We need a piece that stiffens the middle of a racing quadcopter's 4 mm base plate and lifts the circuit boards clear of the battery strap. It lies on the base. Measure from the base's centre, x fore and aft.

- Four posts, 5 mm across, stand on it at (±21, ±17). Their M3 screws come from below and reach 8 mm above the base; 5 mm must stay in the post.
- Board spacers, 5.5 mm across, stand on it at (±15.25, ±15.25), also with M3 screws.
- The strap, 15 mm wide and 0.6 mm thick, lies on the base along y between two slots, 19 x 2.5 mm, at y = ±10.
- The base is an X of 16 mm arms at 45 degrees. Between them its edge comes in to 18.8 mm from the centre. Stay inside it.

Each arm brings in up to 10 N of thrust from a motor 97.5 mm out. We build 2,000 a year, with no money for metal dies.

The screws allow up to 3 mm of thickness. I take 2 mm phenolic laminate, which leaves 6 mm of thread in each post. It is light, doesn't conduct under the boards, and routes from sheet without tooling. Lying loose on a 4 mm base of the same laminate, it would add 2³/4³, an eighth, to the bending stiffness if it were as wide as the base. Beside the strap's window it is much narrower. Cut along x through the centre, 16 mm of doubler lie on 38 mm of base and add about 5%; cut along y, 7 mm lie on the 33 mm that the slots leave and add about 3%. So the base itself must carry nearly all the bending there, and a loose doubler misses the need to stiffen the middle. It must be glued to the base with epoxy, both faces sanded first. The two then bend as one: the second moment of area rises from about 200 to 450 mm⁴ on the cut along x and from about 175 to 290 mm⁴ on the cut along y, which makes the middle about 2.2 and 1.7 times as stiff as the base alone.

A window of 19 x 23 mm opens over both strap slots and leaves the strap 2 mm on each side. The strap then lies 1.4 mm below the doubler's top, so nothing that stands on the doubler can pinch it.

Four ears run out along the arms to the posts, with at least 2 mm of laminate round each 3.2 mm hole. Between the ears the edge comes in to about 17.6 mm at front and rear and 15 mm at the sides, inside the base all round. Every inner corner is rounded for the cutter.

The part in CadQuery (millimetres):

```python
"""Doubler."""

import cadquery as cq

PLATE_T = 2
M3_CLEAR = 3.2
DOUBLER_FRONT, DOUBLER_SIDE = (10.6, 0, 17), (0, 13, 14)
DOUBLER_EAR = [(26.5, 15.9, 3.5), (22.5, 21.6, 3.5), (13, 20, 8)]
DOUBLER_WINDOW = (19, 23)  # the strap lies in it
POST_X = 21
POST_Y = 17
STACK = 30.5


def four(x, y):
    return [(x, y), (-x, y), (-x, -y), (x, -y)]


def both_ways(quarter):
    """The corners of a whole outline from those of its first quadrant."""
    half = quarter + [(-x, y, r) for x, y, r in quarter[::-1] if x]
    return half + [(x, -y, r) for x, y, r in half[::-1] if y]


POSTS = four(POST_X, POST_Y)
STACK_HOLES = four(STACK / 2, STACK / 2)

quarter = [DOUBLER_FRONT, *DOUBLER_EAR, DOUBLER_SIDE]
doubler = cq.Workplane("XY").polyline([c[:2] for c in both_ways(quarter)]).close().extrude(PLATE_T)
for x, y, r in quarter:
    doubler = (
        doubler.edges("|Z")
        .filter(lambda e: abs(abs(e.Center().x) - x) < 0.01 and abs(abs(e.Center().y) - y) < 0.01)
        .fillet(r)
    )

holes = cq.Workplane("XY").pushPoints(POSTS + STACK_HOLES).circle(M3_CLEAR / 2).extrude(PLATE_T)
window = cq.Workplane("XY").rect(*DOUBLER_WINDOW).extrude(PLATE_T).edges("|Z").fillet(2)

result = doubler.cut(holes).cut(window)
```
